A robot's load deck is a 6 mm aluminium plate whose top must stay free of screws. These pieces give it something to be held by from below. One deck needs eight, so 4,000 a year.

- The deck lies on a carrier plate. Under each fixing point the carrier has a round pocket, 30 mm across and 10 mm deep, over a floor 5 mm thick.
- An M5 x 12 countersunk screw comes up through that floor.
- The rack's weight goes straight from deck to carrier, not through this piece.
- Sideways load about 200 N each at the turntable's peak torque.
- The deck must drop on without these pieces catching on the pockets' walls.

With the top closed, the thread has to hang under the deck. A plain turned sleeve does it, of 6061-T6 like the plate, so it can be TIG welded on.

It is 10 mm long, exactly the pocket's depth, so the screw pulls it against the pocket's floor without bending the deck. The screw passes 5 mm of floor and leaves 7 mm in the M5 thread, 1.4 diameters.

I choose 22 mm for the outside. In the 30 mm pocket that leaves 4 mm all round, which holds the weld fillet and lets the deck drop on freely. The width also gives the weld a long seam: 200 N at the end of a 10 mm boss is only 2 N m.

CAD program (build123d, mm):

```python
"""Deck boss."""

from build123d import *

BOSS_D = 22
BOSS_H = 10


def outline(points):
    """A polygon through (u, v) or (u, v, corner radius)."""
    flat = [p[:2] for p in points]
    turn = sum(a[0] * b[1] - a[1] * b[0] for a, b in zip(flat, flat[1:] + flat[:1]))
    with BuildSketch() as s:
        Polygon(*(flat if turn > 0 else flat[::-1]), align=None)
        for p in points:
            if len(p) > 2 and p[2] > 0:
                fillet(s.vertices().sort_by_distance((p[0], p[1], 0))[0], p[2])
    return s.sketch


def turned(profile, mode=Mode.ADD):
    """Revolves a profile of (diameter, z) about z."""
    revolve(Plane.XZ * outline([(p[0] / 2, *p[1:]) for p in profile]), Axis.Z, mode=mode)


outer = BOSS_D
inner = 5
length = BOSS_H

with BuildPart() as p:
    turned([(inner, 0), (outer, 0), (outer, length), (inner, length)])

result = p.part
```
